- Carries two hardened tracks, by which one end of a plate shear's blade beam runs down its rear guide rollers.
- Datum: the beam plate's rear face, level with the lower roller's axis while the beam is raised. The beam then sinks 210 mm.
- Rollers: 160 mm diameter, 60 mm wide, axes 320 mm behind the face at heights 0 and 507 mm.
- Tracks: 110 × 300 × 15 mm, each with four M10 screws on 30 × 270 mm.
- The beam plate ends at height 610 mm. A shelf (160 to 200 mm) and a cross plate (280 to 610 mm) meet the inner side.
- A roller pushes forward with up to 140 kN.
- Blade bolts stand 41 mm out of the face, up to 8 mm below the datum.
- Cylinder parts begin at height 810 mm.
- 120 a year.

The tracks need backing for the whole stroke, although the upper one runs past the beam's top. I mill the plate from 60 mm S235, as thick as the rollers are wide, and weld it into the beam.

Each track reaches at least 40 mm past the contact at both ends of the 210 mm travel. That puts the upper end at 767 mm, so a horn rises 157 mm above the beam. With the beam down, the roller pushes 107 mm above the horn's root, which is 125 mm deep: 140,000 × 107 × 6 / (60 × 125²) = 96 MPa. An R30 corner eases the stress there. The horn narrows to 60 mm at its tip, as the bending moment falls.

At the bottom, the front part stops 35 mm above the datum, clear of the blade bolts. Only a sloping foot goes down to back the lower track.

The track seat is faced and tapped after welding and stress relief, so that it lies true to the blade's step.

The model, in OpenSCAD:

```openscad
// Guide plate. Carries both rear wear plates; its horn rises above the beam. The origin is level with the lower roller.

$fn = 96;

SIDES = [-1, 1];  // left, right
STROKE = 210;
BEAM_T = 80;
BEAM_TOP = 1650;
GUIDE_T = 60;
WEAR_L = 300;
WEAR_T = 15;
WEAR_SCREWS = [30, 270];
ROLLER_D = 160;
ROLLER_Y = 400;
ROLLER_Z = [1040, 1552];
M10 = [10, 1.5];  // major diameter and pitch
CORNER_R = 30;
eps = 0.01;

GUIDE_Y = ROLLER_Y - ROLLER_D / 2 - WEAR_T;

depth = GUIDE_Y - BEAM_T;
pitch = ROLLER_Z[1] - ROLLER_Z[0];
low = (STROKE - WEAR_L) / 2;
high = pitch + (STROKE + WEAR_L) / 2;
top = BEAM_TOP - ROLLER_Z[0];

// Side view, with y to the right and z up; both inner corners are rounded.
module outline() {
    offset(r = -CORNER_R) offset(delta = CORNER_R)
        polygon([
            [0, 35], [120, 35], [depth - 45, low], [depth, low],
            [depth, high], [depth - 60, high], [100, top], [0, top]
        ]);
}

// Blind thread along +z, drilled three pitches deeper.
module tapped(thread, length) {
    translate([0, 0, -eps]) {
        cylinder(d = thread[0] - thread[1], h = length + 3 * thread[1] + eps);
        cylinder(d = thread[0], h = length + eps);
    }
}

module guide() {
    difference() {
        rotate([90, 0, 90])
            linear_extrude(GUIDE_T, center = true)
                outline();

        for (z = [0, pitch], i = SIDES, k = SIDES)
            translate([i * WEAR_SCREWS[0] / 2, depth, z + STROKE / 2 + k * WEAR_SCREWS[1] / 2])
                rotate([90, 0, 0])
                    tapped(M10, 20);
    }
}

guide();
```
